Two strain-wave reducers in a robot's wrist each end in a thin steel cup, and the cup's boss has to be centred and clamped on its seat.

From the seat's face: the boss is 3.6 mm thick and 27.2 mm across, with a 10 mm bore and six clearance holes for M5 on a 19 mm circle. The seat has matching threads and a 10 mm reamed bore at least 9 mm deep. One of the two seats also has two 3 mm pins on a 21.5 mm circle, which stand 3.5 mm up into the boss. Outside the boss the cup's floor is a thin diaphragm that flexes at every turn, and nothing may press on it. The joint passes up to 43 N m. It runs in grease. Make 800 a year.

One turned piece can do both jobs: a disc that spreads the screws' load over the boss, and a pin that centres the boss on its seat. I make it of C45, since the screw heads press hard on a small area.

The disc is 27 mm across, just under the boss, so it never touches the diaphragm. It is 2 mm thick, with six 5.5 mm holes on the 19 mm circle. The pin is 9.96 mm across and 7.6 long: 3.6 through the boss and 4 into the seat's bore, so both are lined up before a screw goes in.

The torque passes by friction under the boss. Six M5 screws of class 12.9 at about 10 kN each, with a friction of 0.1 between greasy faces at 9.5 mm, hold 57 N m against the 43 needed.

CAD program (build123d, mm):

```python
"""Cup washer. The seat's face is at z = 36; the pin points down into it, and the screws' heads bear on the disc's top."""

import math
from collections import namedtuple
from functools import cache
from build123d import *

PITCH = {3: 0.5, 4: 0.7, 5: 0.8, 6: 1, 8: 1.25, 10: 1.5, 12: 1.75, 20: 2.5}
CLEARANCE = {3: 3.4, 4: 4.5, 5: 5.5, 6: 6.6, 8: 9, 10: 11}
LEAD = 0.5  # lead-in chamfer of bores and spigots
PLAY = 0.04  # comes off a spigot that locates
CUT = Mode.SUBTRACT
Holes = namedtuple("Holes", "on at d depth pitch through ream sunk", defaults=(0, False, False, None))


def facing(way, level, at=(0, 0)):
    """The plane that looks along an axis; its x and y are the two other axes, in the order x y z x."""
    k, sign = "XYZ".index(way[1]), 1 if way[0] == "+" else -1
    axes = [Vector(1, 0, 0), Vector(0, 1, 0), Vector(0, 0, 1)] * 2
    return Plane(axes[k] * level + axes[k + 1] * at[0] + axes[k + 2] * at[1], axes[k + 1], axes[k] * sign)


def polar(r, angle):
    return r * math.cos(math.radians(angle)), r * math.sin(math.radians(angle))


def ring(pcd, count, start=0):
    return [polar(pcd / 2, start + 360 * k / count) for k in range(count)]


def tapped(on, at, m, depth, through=False):
    return Holes(on, at, m, depth, PITCH[m], through)


def clear(on, at, m, depth, sunk=None):
    return Holes(on, at, CLEARANCE[m], depth, through=True, sunk=sunk)


def outline(circles, grow=0):
    """A closed line drawn anticlockwise round circles (x, y, r); a negative r is a hollow, 0 a sharp corner."""
    rings = [(Vector(x, y), r + grow if r else 0) for x, y, r in circles]
    if len(rings) == 1:
        return Pos(rings[0][0]) * Wire.make_circle(rings[0][1])
    pairs, normals, edges = list(zip(rings, rings[1:] + rings[:1])), [], []
    for (a, ra), (b, rb) in pairs:
        along, lean = (b - a).normalized(), (ra - rb) / (b - a).length
        normals.append(along * lean + Vector(along.Y, -along.X) * math.sqrt(1 - lean**2))
    for k, ((a, ra), (b, rb)) in enumerate(pairs):
        before, after = normals[k - 1], normals[k]
        if ra:
            edges.append(Edge.make_tangent_arc(a + before * ra, Vector(-before.Y, before.X), a + after * ra))
        edges.append(Edge.make_line(a + after * ra, b + after * rb))
    return Wire(edges)


def corners(*points):
    """The circles that round the corners (x, y, r) of a polygon."""
    circles = []
    for k, (x, y, r) in enumerate(points):
        here = Vector(x, y)
        come, go = (here - Vector(*points[k - 1][:2])).normalized(), (Vector(*points[(k + 1) % len(points)][:2]) - here).normalized()
        turn = math.atan2(come.cross(go).Z, come.dot(go))
        centre = here + (go - come).normalized() * (r / math.cos(turn / 2))
        circles.append((centre.X, centre.Y, math.copysign(r, turn)))
    return circles


def turned(profile, on=Plane.XY):
    """A profile of (diameter, z), or (diameter, z, corner radius), revolved about the plane's normal."""
    section = outline(corners(*[(d / 2, z, r[0] if r else 0) for d, z, *r in profile]))
    solid = Solid.revolve(Plane.XZ * Face(section), 360, Axis.Z)
    return solid.transform_shape(Matrix(on.location.wrapped.Transformation()))


def broken(profile, size=LEAD):
    """An anticlockwise profile of (diameter, z), with a lead-in on each square outside corner that has no radius."""
    points, out = [Vector(d / 2, z) for d, z, *_ in profile], []
    for before, here, after, (_, _, *r) in zip(points[-1:] + points, points, points[1:] + points[:1], profile):
        come, go = here - before, after - here
        cut = round(min(size, come.length / 3, go.length / 3), 1)
        if here.X and cut and not r and come.normalized().cross(go.normalized()).Z > 0.99:
            out += [(here - come.normalized() * cut, r), (here + go.normalized() * cut, r)]
        else:
            out.append((here, r))
    return [(round(2 * p.X, 3), round(p.Y, 3), *r) for p, r in out]


def drilled(*groups):
    """The solids that holes take out. A blind thread or reamed hole is drilled deeper than it is finished."""
    solids = []
    for h in groups:
        profile = [(0, 0.5), (h.d, 0.5), (h.d, -h.depth - 0.5 * h.through)]
        if h.sunk:
            profile[1:2] = [(h.sunk[0], 0.5), (h.sunk[0], -h.sunk[1]), (h.d, -h.sunk[1])]
        if (h.pitch or h.ream) and not h.through:
            profile += [(pilot_drill(h), -h.depth), (pilot_drill(h), -drill_depth(h))]
        hole = turned([*profile, (0, profile[-1][1])])
        solids += [h.on.location * Pos(x, y) * hole for x, y in h.at]
    return solids


def pilot_drill(h):
    return round(h.d - (h.pitch or h.ream * (0.2 if h.d < 13 else 0.5)) + 0.001, 1)


def drill_depth(h):
    return h.depth + (0 if h.through else 3 * h.pitch or 1.5 * h.ream)


CUP_BOSS_T = 3.6
CUP_BORE = 10
CUP_PCD = 19
CUP_SCREW = 5
EAR_INNER = 22.5
CUP_FACE = 36
CUP_THREADS = tapped(facing("+Z", CUP_FACE), ring(CUP_PCD, 6), CUP_SCREW, CUP_FACE - EAR_INNER + 1, True)
WASHER_LOW, WASHER_TOP = CUP_FACE + CUP_BOSS_T, CUP_FACE + CUP_BOSS_T + 2
CUP_WASHER = broken([(0, CUP_FACE - 4), (CUP_BORE - PLAY, CUP_FACE - 4), (CUP_BORE - PLAY, WASHER_LOW), (27, WASHER_LOW), (27, WASHER_TOP), (0, WASHER_TOP)])
WASHER_HOLES = clear(facing("+Z", WASHER_TOP), CUP_THREADS.at, CUP_SCREW, WASHER_TOP - WASHER_LOW)


@cache
def make_cup_washer():
    with BuildPart() as washer:
        add(turned(CUP_WASHER))
        add(drilled(WASHER_HOLES), mode=CUT)
    return washer.part


result = make_cup_washer()
```
